A washing drone carries its electronics on an open deck. Design the cover. Datum: top of the deck at the body's centre, x forward.

- Tallest contents: a satellite receiver with compass, 62 across, at x 38, up to z 95; a 77 GHz radar at x 120 to 145, y ±33, up to z 72, looking forward and 8 degrees up. Both must work through the cover.
- Ten M3 screws: x -195, y ±40; x -95, 20 and 135, y ±131.5; x 200.5, y ±45. Foam, 1.4 thick when squeezed, lies on the deck there.
- Two arm mounts, 42 wide and 50 high, leave at the rear corners. Their centre lines pass x -179, y ±125, at 50 degrees to the fore-and-aft line. Foam round them is 3 thick when squeezed.
- A stop button with an M16 thread, on the centre line, reached from behind over the lane between the rear rotors, whose blades turn about 50 below the deck.
- Folded arms lie alongside, from y ±145 outward.
- Sun, rain and spray. 120 a year.

Radar and receiver rule out metal, and sun rules out plastics that go brittle. ASA stands outdoor light. At 120 a year a vacuum-forming tool is affordable and an injection mould of this size isn't, so I form it over a raised tool from sheet and draw it with a 2.3 mm wall.

The radar sets that wall. At 77 GHz a wave is 3.9 mm long in air and about 2.3 in ASA (permittivity near 2.8). A wall of 1.8 would save about 90 g, but it is close to three quarters of a wave, the worst thickness: about a fifth of the beam would be thrown back at each pass. At 2.3, one whole wave, less than a hundredth is. A nose only 0.1 thinner throws back about 4%, so the sheet is chosen by what the nose measures in front of the radar after forming: 2.3 mm, within 0.1.

Forming needs slope: 6 degrees at the sides, 7 round the arm mounts, 18 at the back and 22 at the nose, with 9 mm radii so that the sheet doesn't thin at the edges. Flat facets are easy to cut on the tool. The peak is 122 mm over the flange at x 55, which leaves more than 15 mm over the receiver.

A flat flange out to y ±137 carries the ten screws and presses the foam. Each rear corner has a notch 48 wide and 51.6 high: the mount plus 3 mm of foam, less the 1.4 that the flange already stands up. The button's 16.5 mm hole is square to the sloping back, so its nut lies flat.

CAD program (CadQuery, mm):

```python
"""Canopy. Z = 0 is the flange's underside, 1.4 over the top of the deck."""

import math
import cadquery as cq

MOTOR_XY = 460  # motor axes from the centre, along X and along Y
ARM_ANGLE = 50  # from the fore-and-aft line
ARM_REACH = 437  # from the point x ±179, y ±125 on an arm's centre line to its motor axis
COS_ARM, SIN_ARM = math.cos(math.radians(ARM_ANGLE)), math.sin(math.radians(ARM_ANGLE))
SIDES = (-1, 1)
CLEAR = {3: 3.4, 4: 4.5, 5: 5.5, 6: 6.6}
TUB_HALF = 125
CANOPY_T, CANOPY_R = 2.3, 9  # the wall is one whole wave of the 77 GHz radar in ASA
CANOPY_REAR, CANOPY_NOSE, CANOPY_CORNER = -186, 194, -32.5
CANOPY_PEAK, CANOPY_BACK_LEAN = (55, 0, 122), 18
CANOPY_FLANGE = [(-201, 76, 3), (-128, 137, 3), (162, 137, 12), (206, 94, 12)]
CANOPY_SCREWS = [(x, s * y) for x, y in ((-195, 40), (-95, 131.5), (20, 131.5), (135, 131.5), (200.5, 45)) for s in SIDES]
CANOPY_NOTCH = (48, 51.6, 3.5)  # wide, high, corner radius
STOP_Z, STOP_THREAD = 36, 16  # on the canopy's back: over the rotors' plane, in the lane between them


def mirrored(half):
    """The corners of a whole outline from those of its half at +b."""
    return half + [(c[0], -c[1], *c[2:]) for c in reversed(half)]


def on_arm(out, across, sx=1, sy=1):
    """The plan position of a point that lies out along an arm's centre line from x ±179, y ±125, and across from that line."""
    along = out - ARM_REACH
    return (sx * (MOTOR_XY + along * COS_ARM + across * SIN_ARM), sy * (MOTOR_XY + along * SIN_ARM - across * COS_ARM))


def facet(point, heading, lean):
    """A plane whose normal heads so many degrees left of forward, and rises by lean."""
    h, up = math.radians(heading), math.radians(lean)
    return cq.Plane(origin=point, normal=(math.cos(h) * math.cos(up), math.sin(h) * math.cos(up), math.sin(up)))


def canopy_body(inset):
    """The faceted hood as a solid, less a wall of inset."""
    facets = [facet((CANOPY_REAR, 0, 0), 180, CANOPY_BACK_LEAN), facet(CANOPY_PEAK, 180, 80), facet(CANOPY_PEAK, 0, 62), facet((CANOPY_NOSE, 0, 0), 0, 22)]
    for s in SIDES:
        facets += [
            facet((0, s * TUB_HALF, 0), s * 90, 6),  # skirt
            facet((0, s * 121, 36), s * 90, 23),  # shoulder
            facet((*on_arm(CANOPY_CORNER, 0, -1, s), 0), s * (180 - ARM_ANGLE), 7),  # round the rear arm root
            facet((157, s * TUB_HALF, 0), s * 45, 24),  # cheek
        ]
    body = cq.Workplane("XY", origin=(0, 0, -20)).rect(500, 340).extrude(170)
    for plane in facets:
        body = body.cut(cq.Workplane(plane).workplane(offset=-inset).rect(2000, 2000).extrude(1000))
    body = body.edges().filter(lambda e: e.Center().z > -19).fillet(CANOPY_R - inset)
    return body.cut(cq.Workplane("XY", origin=(0, 0, -inset)).rect(600, 400).extrude(-50))


def canopy_notch_plane(s):
    """Faces out along a rear arm, at the foot of the canopy's corner."""
    return cq.Plane(
        origin=(*on_arm(CANOPY_CORNER, 0, -1, s), 0),
        xDir=(-s * SIN_ARM, -COS_ARM, 0),
        normal=(-COS_ARM, s * SIN_ARM, 0),
    )


STOP_PLANE = facet((CANOPY_REAR + STOP_Z * math.tan(math.radians(CANOPY_BACK_LEAN)), 0, STOP_Z), 180, CANOPY_BACK_LEAN)

corners = mirrored(CANOPY_FLANGE)
flange = cq.Workplane("XY").polyline([c[:2] for c in corners]).close().extrude(CANOPY_T)
for x, y, r in corners:
    flange = flange.edges(cq.selectors.NearestToPointSelector((x, y, CANOPY_T / 2))).fillet(r)

canopy = canopy_body(0).union(flange).cut(canopy_body(CANOPY_T))
canopy = canopy.cut(cq.Workplane("XY").pushPoints(CANOPY_SCREWS).circle(CLEAR[3] / 2).extrude(CANOPY_T))

wide, high, radius = CANOPY_NOTCH
notch = cq.Sketch().rect(wide, 2 * high).vertices().fillet(radius)
for s in SIDES:
    canopy = canopy.cut(cq.Workplane(canopy_notch_plane(s)).workplane(offset=-18).placeSketch(notch).extrude(30))

canopy = canopy.cut(
    cq.Workplane(STOP_PLANE).workplane(offset=-2 * CANOPY_T).circle((STOP_THREAD + 0.5) / 2).extrude(3 * CANOPY_T)
)

result = canopy
```
